This part carries an upturned 18.9 L bottle, 200 N for weeks on end, on top of a water dispenser, opens the bottle's cap with an 18 mm spike and keeps the tank below at a steady level. From a datum on the tank's axis at the cover's top face, the cover is 2.5 mm thick with a 146 mm hole, two slots of 18 × 4 mm at radius 81 and a spill ring 170 mm across and 3 mm high; a lip seal, 143 mm inside, waits 15 mm down in the tank's mouth; a vent pipe opens 65 mm down and a baffle lies 122 mm down, and the water must settle between them. The bottle's neck is 55 mm across, parts deeper than 60 mm must stay within 40 mm of the axis, the user removes the seat by hand for cleaning, and 60,000 are needed a year.

Everything here touches drinking water, so the seat is one injection moulding in food-grade PP.

The bottle rests on a collar 176 mm across. Its outer wall stands on the cover outside the spill ring: 200 N over 1,360 mm² is only 0.15 MPa. A dish leads down to a throat 62 mm wide, which starts 10 mm above the probe's tip and so centres the neck before the cap meets the probe.

A wall divides the probe into a water and an air channel. The air channel's mouth is cut off 99.5 mm down. Once water covers it, no air enters and the bottle stops emptying. That level is 22 mm above the baffle and 34 mm below the vent pipe. A 2 mm hole in the dish keeps the tank at room pressure.

Two hooks pass the cover's slots and lock with a 5° turn. Their gaps are formed by two slides.

The model, in FreeCAD:

```python
"""Bottle seat. The throat centres the standard 55 mm bottle neck before the 18 mm probe opens its cap."""

import math

import FreeCAD as App
import Part
from FreeCAD import Vector

WALL = 2.5
DRAFT = 0.6
COLLAR_D = 176
COLLAR_H = 19
THROAT_Z = -36
TIP_Z = -46
PORT_Z = -58
WELL_Z = -97
PROBE_TAIL = 18
VENT_R = 60
BAYONET_R = 81
BAYONET_L = 17
BAYONET_TOE = 7
UP = Vector(0, 0, 1)
DOWN = Vector(0, 0, -1)
SIDES = (-1, 1)


def pad(way, origin, w, h, depth, draft=DRAFT):
    """A drafted block."""
    inset = depth * math.tan(math.radians(draft))
    block = Part.makeWedge(
        -w / 2, 0, -h / 2, -h / 2 + inset, -w / 2 + inset,
        w / 2, depth, h / 2, h / 2 - inset, w / 2 - inset,
    )
    block.Placement = App.Placement(Vector(*origin), App.Rotation(Vector(0, 1, 0), way))
    return block


def outline(points):
    """A polygon of (u, v) or (u, v, corner radius)."""
    corners = [Vector(p[0], 0, p[1]) for p in points]
    spans = []
    for i, p in enumerate(points):
        corner = corners[i]
        if len(p) == 2:
            spans.append([corner])
            continue
        radius = p[2]
        back = (corners[i - 1] - corner).normalize()
        ahead = (corners[(i + 1) % len(corners)] - corner).normalize()
        half = back.getAngle(ahead) / 2
        inward = (back + ahead).normalize()
        reach = radius / math.tan(half)
        spans.append([
            corner + back * reach,
            corner + inward * (radius / math.sin(half) - radius),
            corner + ahead * reach,
        ])
    edges = []
    for last, span in zip(spans[-1:] + spans[:-1], spans):
        edges.append(Part.LineSegment(last[-1], span[0]).toShape())
        if len(span) > 1:
            edges.append(Part.Arc(*span).toShape())
    return Part.Face(Part.Wire(edges))


def turned(points):
    """An outline of (radius, height), revolved."""
    return outline(points).revolve(Vector(0, 0, 0), UP, 360)


def bayonet_gap(s):
    """The gap over a hook's toe, into which the top cover's wall turns."""
    length, width, height = BAYONET_TOE + 2, 40, WALL + 0.2
    x = s * (BAYONET_L / 2 + 1 - BAYONET_TOE / 2)
    y = s * (BAYONET_R - 2 + 20)
    return Part.makeBox(length, width, height, Vector(x - length / 2, y - width / 2, -height))


r, h, under, tail = COLLAR_D / 2, COLLAR_H, WELL_Z - WALL, WELL_Z - PROBE_TAIL
seat = turned([
    (r, 0), (r - 1.5, h, 7), (76, h, 5), (70, 11, 5), (69.9, 6, 4), (31, THROAT_Z, 4), (30, WELL_Z, 2), (9.2, WELL_Z), (8.7, TIP_Z - 5), (7, TIP_Z),
    (0, TIP_Z), (0, tail), (8.5, tail), (8.7, under), (32.4, under, 4), (33.5, THROAT_Z - 1, 4), (69.6, 2, 0.6), (70, -22), (71.9, -22, 1.2),
    (72.5, 10, 3), (77.2, h - WALL, 3), (r - 3.8, h - WALL, 4.5), (r - WALL, 0),
])
bore = turned([(0, TIP_Z), (6.2, TIP_Z), (6, PORT_Z), (6.6, tail), (0, tail)])
seat = seat.cut(bore.rotated(Vector(0, 0, 0), UP, 78))  # the bore's seam lies inside the parting wall
seat = seat.cut(pad(DOWN, (0, 0, TIP_Z + 1), 24, 5, TIP_Z + 1 - PORT_Z, draft=2))  # ports in the probe
seat = seat.cut(pad(UP, (7.5, 0, tail), 12, 24, under - tail))  # the air channel's mouth sets the water level
seat = seat.fuse(pad(DOWN, (1.5, 0, PORT_Z), 2.2, 15, PORT_Z - tail, draft=0.5))  # this wall parts water from air
seat = seat.fuse(pad(UP, (1.5, 0, PORT_Z), 2.2, 13, TIP_Z - PORT_Z, draft=0.5))
seat = seat.cut(Part.makeCylinder(1, 12, Vector(0, VENT_R, -12)))  # air vent
for s in SIDES:  # bayonet hooks
    seat = seat.fuse(pad(DOWN, (0, s * BAYONET_R, h - 2), BAYONET_L, 2.4, h + 3.7, draft=0.5))
    seat = seat.cut(bayonet_gap(s))

result = seat.removeSplitter()
Part.show(result)
```
